The far wall of a bench-top rope drive. It carries the free end of a ball screw and takes the push of the rope's sheath.

Positions are y across from the screw's vertical plane and z above the base plate:
- Screw axis at y 0, z 34. A 6000 bearing (26 × 8 mm) must float endwise; the screw's end stands 1 mm beyond it.
- Sheath adjuster, M10, at y 0, z 59, pushing toward the motor with up to 2 kN.
- A tie rod, 12 mm in diameter with an M6 end thread, meets the inner face at y 0, z 77.
- Shock absorber, M14 × 1.5, at y 40, z 39, set by screwing it in or out.
- Base: M6 screws from below at y -34, 34 and 70, and 5 mm dowels at y -14 and 14, standing 6 mm proud, all in one row 10 mm outward of the wall's inner face.
- A sheet cover fits round the wall, from y -42 to 78 and up to z 88, with 1.5 mm inside corners.

Dry lab; 2 a year.

One plate can do all of this, so I mill it from 6061, 120 × 88 × 20 mm, to fill the cover. The top corners are rounded to 2 mm to clear the cover's bends.

Stress doesn't set the thickness. The 2 kN push at z 59 lies between the base and the tie rod at z 77, and bends the wall by only 2,000 × 59 × 18/77 = 28 N m. The 20 mm is there for thread: M10 and M14 × 1.5 run right through and hold the adjuster and absorber straight. It also leaves room for M6 threads, 17 mm deep, up into the foot.

The bearing's seat is 26 mm in diameter and 8.5 mm deep, so the 8 mm ring can float 0.5 mm. Behind it a 20 mm recess goes on to 11 mm, which clears the screw's end by 2 mm.

One dowel enters a round hole and the other a 7 × 5 mm slot, so the wall is located without needing an exact pin distance. The tie rod's screw passes a 6.6 mm hole.

The part in CadQuery (millimetres):

```python
"""End block. Carries the screw's floating bearing and takes the sheath's push.

Drawn lying on its inner face: x is the brief's y, y is its z, and z runs outward from the inner face.
"""

import cadquery as cq

CLEAR = {2.5: 2.7, 3: 3.4, 4: 4.5, 5: 5.5, 6: 6.6, 8: 9}
BLIND = {2.5: 10, 3: 10, 4: 13, 5: 16, 6: 17}  # depth of a blind tapped hole
BEARINGS = {"688": (8, 16, 5, 10.6), "6000": (10, 26, 8, 15.1)}  # bore, outside, width, inner ring
DRIVE_X = (-210, 225)
DRIVE_Y = (-42, 78)
DRIVE_H = 88
SCREW_Z = 34
ROPE_Z = 59
TIE_Z = 77
SCREW_L = 205
END_T = DRIVE_X[1] - SCREW_L
END_ROOM = (20, 11)
FOOT_SCREWS = (-34, 34, 70)
FOOT_PINS = (-14, 14)
FOOT_PIN_D = 5
FOOT_PIN_HOLE = 9
FOOT_PIN_SLOT, FOOT_PIN_LEAD = 7, 0.3  # a wall's second pin stands in a slot toward the first, which takes up the scatter of their distance
BUFFER_AT = (40, 39)
ABSORBER_D = 14
ADJUSTER_D = 10

DRIVE_W, DRIVE_MID = DRIVE_Y[1] - DRIVE_Y[0], sum(DRIVE_Y) / 2


def drive_wall(thickness, threads, holes):
    """A plate across the drive, screwed to the base and set on its two pins by a hole and a slot; threads and holes are (place, diameter)."""
    wall = (
        cq.Workplane("XY", origin=(DRIVE_MID, 0, 0))
        .box(DRIVE_W, DRIVE_H, thickness, centered=(True, False, False))
        .edges("|Z and >Y")
        .fillet(2)
    )
    for spot, d in [*threads, *holes]:
        wall = wall.cut(cq.Workplane("XY").moveTo(*spot).circle(d / 2).extrude(thickness))

    foot = cq.Workplane("XZ", origin=(0, 0, thickness / 2))
    screws = foot.pushPoints([(x, 0) for x in FOOT_SCREWS]).circle(3).extrude(-BLIND[6])
    pin = foot.center(FOOT_PINS[0], 0).circle(FOOT_PIN_D / 2).extrude(-FOOT_PIN_HOLE)
    slot = foot.center(FOOT_PINS[1], 0).slot2D(FOOT_PIN_SLOT, FOOT_PIN_D).extrude(-FOOT_PIN_HOLE)
    mouths = cq.selectors.BoxSelector(
        (FOOT_PINS[0] - FOOT_PIN_D, -0.1, thickness / 2 - FOOT_PIN_D),
        (FOOT_PINS[1] + FOOT_PIN_SLOT, 0.1, thickness / 2 + FOOT_PIN_D),
    )
    return wall.cut(screws).cut(pin).cut(slot).edges(mouths).chamfer(FOOT_PIN_LEAD)


TIE_HOLE = ((0, TIE_Z), CLEAR[6])
ABSORBER_THREAD = (BUFFER_AT, ABSORBER_D)
END_CUTS = [((0, ROPE_Z), ADJUSTER_D), ABSORBER_THREAD], [TIE_HOLE]


def bored_wall(thickness, cuts, d, *floor):
    """A wall with a seat on the screw's axis, which has a lead-in and ends in the steps of floor."""
    r = d / 2
    seat = (
        cq.Workplane("XZ", origin=(0, SCREW_Z, 0))
        .polyline([(0, 0), (r + 0.3, 0), (r, 0.3), *floor, (0, floor[-1][1])])
        .close()
        .revolve(360, (0, 0, 0), (0, 1, 0))
    )
    return drive_wall(thickness, *cuts).cut(seat)


_, d, width, _ = BEARINGS["6000"]

result = bored_wall(END_T, END_CUTS, d, (d / 2, width + 0.5), (END_ROOM[0] / 2, width + 0.5), (END_ROOM[0] / 2, END_ROOM[1]))
```
